Each track unit of a one-off seabed crawler must come off its main frame, which it meets at two stations. At each station this piece sits on the frame, and a second one on the track's outrigger, face to face. On the frame it lies over two horizontal 50 mm tubes with a 95 mm gap between them; a 50 mm wide post stands upright in the middle of that gap. On the outrigger it closes the end of a 50 mm square tube, on the same centre. Each joint carries up to 1,000 N, upwards when the crawler stands and downwards when it hangs, 205 mm outboard of the mating face, in salt water, and must conduct between the two frames. Spanners reach the back from beside the post. Eight are needed this year.

Both sides of the joint can use one plate, so I draw it once: 120 mm square and 10 mm thick, laser-cut from 6061 that welds to the tubes. At 120 mm it laps 12.5 mm onto each horizontal tube.

Four 11 mm holes for M10 stand at 88 × 56 mm. The wide spacing puts the bolt heads beside the 50 mm post, and the narrow one keeps them inside the 95 mm gap. The load makes 205 N m. Tipping about the upper or lower edge, the two far bolts stand 88 mm from it and pull about 1.2 kN each. That bends the plate 19 mm from the post's flank: 22 N m over a 60 × 10 mm section is 22 MPa, low even beside a weld. The corners are rounded to 8 mm. The mating face stays unpainted, so that the joint conducts.

The model, in CadQuery:

```python
"""Pad."""

import cadquery as cq

CLEAR = {3: 3.4, 4: 4.5, 5: 5.5, 6: 6.6, 8: 9, 10: 11, 12: 13.5, 14: 14.5}


def corners(wide, high):
    return [(i * wide / 2, j * high / 2) for i in (-1, 1) for j in (-1, 1)]


PAD, PAD_T, PAD_BOLTS = 120, 10, corners(88, 56)  # each track unit bolts on by two outriggers; the pads meet bare, in jointing paste, and so are bonded

pad = (
    cq.Workplane("XY")
    .rect(PAD, PAD)
    .extrude(PAD_T)
    .edges("|Z")
    .fillet(8)
    .cut(cq.Workplane("XY").pushPoints(PAD_BOLTS).circle(CLEAR[10] / 2).extrude(PAD_T))
)

result = pad
```
